On top of a robotic mower this fixed panel carries two lids, their trim and the stop button, inside an outer shell that shifts 8 mm any way. Datum is the height knob's axis, at the level of the front support posts. Six posts take 4.2 mm screws: 100 mm ahead at ±50, height 0; 35 ahead at ±62 and 180 behind at ±72, height 43. The knob is 50 mm across, its underside at 68, on a 16 mm stem. The lids pivot on 6 mm pins at about ±40, 153 ahead at 38.5 and 155 behind at 89.5. The button pivots on 5 mm pins at ±56, 52 behind at 83; its 10.5 mm plunger passes through 99 behind. Display and keys, 78 x 100 mm, lie 172 to 250 behind at 52. Seven 2.9 mm screws hold the trim from below: 171 ahead in the middle, height 24; 138 ahead at ±20, height 35; 57 behind at ±68, height 72; 134 behind at ±64, height 74. Two springs, 10 mm across, lift the button from 99 behind at ±36, height 79. Shut, the lids rest on pegs 10 behind at ±45, height 79, and 236 behind at ±65, height 74. A pair of 6 x 3 mm magnets, 0.5 mm apart, holds each lid: 50 ahead in the middle, height 62, and 212 behind, 66 to the right, height 76. The front lid has two 4 mm legs at ±48.5, which must stop it at 83°. A hard press on the button brings 30 N. Sun and rain fall on it; 20,000 a year.

This panel is mostly seats for other parts, at many heights and in full sun. One ASA moulding with 2.5 mm walls holds them all in register.

A raised plinth follows the underside of lids and trim, and an apron with a 6 mm lip surrounds it. The fixing screws sink into six 9.4 mm wells that the lids cover, so they can be reached from above but are not seen.

The hinge pins only rest on the deck, the button's in open cradles. This moulds without slides, and the trim closes the hinges later. Slots let the front lid's legs swing through, and the hoods over them stop the lid when it is open.

A sleeve surrounds the knob's stem, with a pointer beside the knob. The plunger's hole is 13.7 mm wide, because the plunger swings forward as it sinks. A well around the display window reaches down to 1.5 mm above the keys' panel.

The model, in FreeCAD:

```python
"""Deck. The origin lies on the floor under the drive axle, with the nose toward -x and z up; the brief's datum is at x = -200, z = 164."""

import math
import FreeCAD as App
import Part
from FreeCAD import Vector

THIN = 2.5
DRAFT = 1.0
RIB_DRAFT, PIN_DRAFT = 0.6, 0.7
SHUT_OFF = 3.0
SLIP = 0.14
SPINE = [(-398, 193, 38, 190, 44, 176, 169), (-358, 209, 44, 206, 66, 193, 188), (-320, 222, 50, 218, 73, 204, 199), (-280, 235, 56, 230, 78, 215, 209),
         (-236, 245, 58, 240, 81, 228, 220), (-191, 252, 60, 248, 84, 237, 228), (-150, 256, 61, 252, 85, 241, 232), (-100, 260, 61, 256, 85, 244, 234),
         (-45, 262, 61, 257, 84, 243, 234), (15, 258, 61, 253, 83, 241, 234), (72, 250, 60, 246, 80, 236, 232)]
FRONT_HINGE, REAR_HINGE = (-353, 202.5), (-45, 253.5)
HINGE_PIN_D = 6
HINGE_PLAY = 0.3
FRONT_OPEN = 83
STOP_X = -101
STOP_HALF = 54
STOP_SKIRT_Z = 247
PLINTH_PLAN = [(-391, 0, 150), (-387, 47, 9), (-358, 67, 80), (-290, 79.5, 400), (-180, 87, 500), (-40, 86, 500), (68, 83, 12)]
APRON_PLAN = [(-404, 58, 10), (-358, 82, 200), (-304, 99, 300), (-192, 119, 400), (-100, 122, 30), (-50, 108, 30), (74, 106, 16)]
APRON_SIDE = [(-410, 166), (-360, 181), (-300, 195), (-250, 204), (-190, 211), (-130, 217), (-60, 219), (80, 214)]
APRON_LIP = 6
DECK_STEPS = [(-346, -295, 72, 192, 202.5, 94, 197), (-301, -240, 78, 205, 215.5, 102, 207.5), (-247, -196, 84, 218, 225, 114, 211.5),
              (-167, -136, 87, 229, 229.5, 117, 217.5), (-117, -108, 87, 233, 233, 118, 219), (-114, -58, 87, 222, 223, 112, 220)]
DECK_WINDOW = (-31, 53, -53, 53)  # over display and keys
DECK_FEET, DECK_BOSS, DECK_WELL_D = [(-300, 50), (-235, 62), (-20, 72)], 12, 9.4  # screwed from above, under the lids
CAP_SEATS = [(-371, 0, 188), (-338, 20, 199), (-338, -20, 199)]
SURROUND_SEATS = [(-143, 68, 236), (-66, 64, 238)]
LID_RESTS = {"front": (-190, 45, 243), "rear": (36, 65, 238)}
LID_MAGNETS, MAGNET_GAP = {"front": (-250, 0, 226), "rear": (12, 66, 240)}, 0.5
STAY = [(-3.5, -22), (-1.5, -22), (9, 1), (14, 2.7), (30, 2.7), (53, 19), (53, 40), (-4.2, 40)]  # the front lid's legs, from its hinge
STAY_Y = 48.5
STAY_CATCH = (16.5, 23.4)
STOP_HINGE = (-148, STOP_SKIRT_Z)
STOP_PIN = (5, 4)
STOP_SPRING_Y = 36
STOP_SPIGOT_D = 7.8
STOP_SEAT_Z = 243
PLUNGER_D = 10.5
PLUNGER_SWAY = 2
STOP_MAGNET_Z = 221
BIG = (4.2, 13, 3.3, 4.7, 9)
SMALL = (2.9, 9.5, 2.3, 3.4, 6.5)
MAGNET_D, MAGNET_H = 6, 3
COVER_Z, HUMP_Z, CONSOLE_Z = 152, 195, 216
COVER_HUMP = [(-273, 92, 48), (66, 92, 12), (66, 36, 6), (109, 36, 8)]
CUTTER_X = -200
KNOB_D, KNOB_Z, STEM_D, COLLAR_TOP = 50, (232, 242), 16, 199


def slope(degrees):
    return math.tan(math.radians(degrees))


def both(points):
    """Each point and its twin across the middle plane."""
    return [(p[0], side * p[1], *p[2:]) for p in points for side in (-1, 1)]


def twins(shape):
    return [shape, shape.mirror(Vector(0, 0, 0), Vector(0, 1, 0))]


def peg(x, y, z0, z1, d, draft=RIB_DRAFT):
    """A round of diameter d at z0 that narrows toward z1; it widens with a negative draft."""
    base, way, height = Vector(x, y, z0), Vector(0, 0, math.copysign(1, z1 - z0)), abs(z1 - z0)
    if not draft:
        return Part.makeCylinder(d / 2, height, base, way)
    return Part.makeCone(d / 2, d / 2 - height * slope(draft), height, base, way)


def outline(corners, grow=0.0, z=0.0):
    """A closed line through corners (x, y, radius), anticlockwise, moved outward by grow."""
    spots = [Vector(c[0], c[1], z) for c in corners]
    runs = []
    for k, spot in enumerate(spots):
        a, b = (spot - spots[k - 1]).normalize(), (spots[(k + 1) % len(spots)] - spot).normalize()
        turn = math.atan2(a.cross(b).z, a.dot(b))
        tip = spot + Vector(a.y + b.y, -a.x - b.x, 0) * (grow / (1 + a.dot(b)))
        radius = corners[k][2] if len(corners[k]) > 2 else 0
        radius = max(radius + grow * math.copysign(1, turn), 0.3) if radius else 0
        back = radius * math.tan(abs(turn) / 2)
        middle = tip + (b - a).normalize() * (radius / math.cos(turn / 2) - radius)
        runs.append((tip - a * back, middle, tip + b * back, radius))
    edges = []
    for (start, middle, end, radius), following in zip(runs, runs[1:] + runs[:1]):
        if radius:
            edges.append(Part.Arc(start, middle, end).toShape())
        edges.append(Part.LineSegment(end, following[0]).toShape())
    return Part.Wire(edges)


def prism(corners, z0, z1, grow=0.0, draft=DRAFT):
    """An outline at z0, drawn to z1 and narrowing by the draft."""
    return Part.makeLoft([outline(corners, grow, z0), outline(corners, grow - abs(z1 - z0) * slope(draft), z1)], True, True)


def oblong(x0, x1, y0, y1, radius=0):
    return [(x0, y0, radius), (x1, y0, radius), (x1, y1, radius), (x0, y1, radius)]


def mirrored(half):
    """A whole outline from its +y half, given from the nose to the tail."""
    return [(x, -y, *r) for x, y, *r in half if y] + list(half[::-1])


def across(profile, y0, y1):
    """A side view (x, z), drawn from y0 to y1."""
    spots = [Vector(x, y0, z) for x, z in profile]
    return Part.Face(Part.makePolygon(spots + spots[:1])).extrude(Vector(0, y1 - y0, 0))


def faceted(stock, faces, inside, wall=0.0):
    """The stock cut back to planes through three corners each, moved toward the point inside by wall."""
    for corners in faces:
        a, b, c = (Vector(*corner) for corner in corners)
        normal = (b - a).cross(c - a).normalize()
        normal = normal * math.copysign(1, normal.dot(Vector(*inside) - a))
        stock = stock.common(Part.makeCylinder(300, 300, a + normal * wall, normal))
    return stock


def rib(a, b, z0, z1, thick=1.8, draft=RIB_DRAFT):
    """An upright rib from a to b in plan, thinning toward z1."""
    a, b = Vector(*a), Vector(*b)
    way = (b - a).normalize()
    side = Vector(-way.y, way.x, 0) * (thick / 2)
    return prism([(p.x, p.y) for p in (a - side, b - side, b + side, a + side)], z0, z1, draft=draft)


def cross(x, y, z0, z1, d, thick=2.2):
    """Two ribs that cross in a round, thinning toward z1."""
    ribs = rib((x - d, y), (x + d, y), z0, z1, thick).fuse(rib((x, y - d), (x, y + d), z0, z1, thick))
    return ribs.common(peg(x, y, z0, z1, d, PIN_DRAFT))


def under(profile, drop=0.0):
    """All below a smooth side view (x, z), lowered by drop."""
    spots = [Vector(x, -200, z - drop) for x, z in profile]
    corners = [spots[-1], Vector(spots[-1].x, -200, 100), Vector(spots[0].x, -200, 100), spots[0]]
    curve = Part.BSplineCurve()
    curve.interpolate(spots)
    return Part.Face(Part.Wire([curve.toShape(), *Part.makePolygon(corners).Edges])).extrude(Vector(0, 400, 0))


def plinth_top(drop=0.0):
    return under([(row[0], row[-1]) for row in SPINE], drop)


def stay_catch(dx):
    """The point of a leg's back edge that stands dx behind the hinge when the lid is open."""
    swing = App.Rotation(Vector(0, 0, 1), FRONT_OPEN)
    a, b = (swing.multVec(Vector(*corner)) for corner in STAY[1:3])
    return FRONT_HINGE[0] + dx, FRONT_HINGE[1] + a.y + (b.y - a.y) * (dx - a.x) / (b.x - a.x)


def stay_slot():
    """The way of a leg through the deck, up to the hood that stops it."""
    lip, end, x0 = *map(stay_catch, STAY_CATCH), FRONT_HINGE[0] - 4.5
    side = across([(x0 - 2, 180), (end[0] + 2, 180), stay_catch(STAY_CATCH[1] + 2), lip, (x0 - 2, lip[1])], 0, 60)
    return side.common(prism(oblong(x0, end[0], STAY_Y - 3.2, STAY_Y + 3.2), lip[1], 175, draft=-SHUT_OFF))


def deck_step(row, wall):
    x0, x1, y0, front_z, rear_z, y1, outer_z = row
    top = [(x0, y0, front_z), (x1, y0, rear_z), (x1, y1, outer_z)]
    return faceted(prism(oblong(x0, x1, 60, y1), 175, 245, grow=1.2 - wall, draft=1.5), [top], (x1, y0, 100), wall)


def deck_body(wall):
    plinth = prism(mirrored(PLINTH_PLAN), 150 - wall, 245, grow=1.3 - wall).fuse([shape for row in DECK_STEPS for shape in twins(deck_step(row, wall))])
    apron = prism(mirrored(APRON_PLAN), 145 - wall, 245, grow=1 - wall).common(under(APRON_SIDE, wall))
    seats = [peg(x, y, z - wall, 160, 12.4 - 2 * wall, -DRAFT) for x, y, z in (*CAP_SEATS, *both([*SURROUND_SEATS, *LID_RESTS.values(), (STOP_X, STOP_SPRING_Y, STOP_SEAT_Z)]))]
    return apron.fuse([plinth.common(plinth_top(wall)), *seats])


def deck_feet():
    """The tops of the six support posts."""
    return [(x, y, (COVER_Z if x < COVER_HUMP[0][0] else HUMP_Z) + DECK_BOSS) for x, y in both(DECK_FEET)]


window, plunger, pointer = oblong(*DECK_WINDOW, 6), STOP_X - PLUNGER_SWAY / 2, CUTTER_X + KNOB_D / 2 + 1.5
# What lids and trim hide: screw wells, the knob's sleeve and pointer, the button's seats and cradles, the lids' cradles, stops and magnet seats and the well over the keys
hanging = [*(peg(x, y, z, 260, DECK_WELL_D + 4.4, -RIB_DRAFT) for x, y, z in deck_feet()), prism(window, CONSOLE_Z + 1.5, 260, 2, -2)]
standing = [peg(CUTTER_X, 0, COLLAR_TOP, KNOB_Z[0] - 8, STEM_D + 5.2, -RIB_DRAFT), peg(CUTTER_X, 0, KNOB_Z[0] - 8, KNOB_Z[0] - 0.4, STEM_D + 5.7),
            prism([(pointer, 0, 0.4), (pointer + 8, -1.8), (pointer + 8, 1.8)], KNOB_Z[1] - 1, KNOB_Z[0] - 3, draft=-RIB_DRAFT),
            peg(plunger, 0, STOP_SEAT_Z - 11, STOP_SEAT_Z, PLUNGER_D + 8), *twins(cross(STOP_X, STOP_SPRING_Y, STOP_SEAT_Z - 1, STOP_SEAT_Z + 3, STOP_SPIGOT_D))]
(x, z), (d, long) = STOP_HINGE, STOP_PIN
cradle = rib((x - 5.5, STOP_HALF + long / 2), (x + 5.5, STOP_HALF + long / 2), z - 16, z + 1.8, long - 0.3)
standing += twins(cradle.cut(prism(oblong(x - d / 2 - 0.1, x + d / 2 + 0.1, 0, 70), z - d / 2 - 0.2, z + d, draft=-RIB_DRAFT)))
for (x, z), y, foot in ((FRONT_HINGE, 37.2, 189), (REAR_HINGE, 44, 233)):
    standing += twins(rib((x - 3, y), (x + 3, y), foot, z - (HINGE_PIN_D + HINGE_PLAY) / 2, 2.4))
holes = [prism(window, CONSOLE_Z, 260, 0, -2), peg(CUTTER_X, 0, COLLAR_TOP, 260, STEM_D + 0.6, -PIN_DRAFT), peg(plunger, 0, STOP_SEAT_Z, STOP_MAGNET_Z, PLUNGER_D + PLUNGER_SWAY + 1.2),
         *(peg(x, y, z, z - THIN, SMALL[3], 0) for x, y, z in (*CAP_SEATS, *both(SURROUND_SEATS)))]
lip, end = map(stay_catch, STAY_CATCH)
hanging += twins(prism(oblong(FRONT_HINGE[0] - 7.6, end[0] + 3.1, STAY_Y - 6.3, STAY_Y + 6.3), 184, 220, draft=-RIB_DRAFT)) + twins(rib((end[0], STAY_Y), DECK_FEET[0], 206, 188, 2))
standing += twins(prism(oblong(lip[0], end[0] + 2.5, STAY_Y - 5.2, STAY_Y + 5.2), 193.5, lip[1] + THIN, (lip[1] - 193.5) * slope(DRAFT)))
holes += twins(stay_slot())
for x, y, z in LID_MAGNETS.values():
    plumb = Part.makeLine(Vector(x, y, 300), Vector(x, y, 150))
    face, foot = z - MAGNET_GAP / 2, max(v.Z for v in plumb.common(plinth_top()).Vertexes) - 1.2
    standing.append(peg(x, y, foot, face, MAGNET_D + 4.4))
    holes += [peg(x, y, face, face - MAGNET_H, MAGNET_D + SLIP, 0), peg(x, y, foot - 4, face - MAGNET_H - 2, MAGNET_D)]
for x, y, z in deck_feet():
    holes += [peg(x, y, z, z + THIN, BIG[3], 0), peg(x, y, z + THIN, 260, DECK_WELL_D, -RIB_DRAFT)]
deck = deck_body(0)
deck = deck.cut(deck_body(THIN).fuse(under(APRON_SIDE, APRON_LIP)).cut(hanging))
deck = deck.fuse(standing)
deck = deck.cut(holes)

result = deck.removeSplitter()
Part.show(result)
```
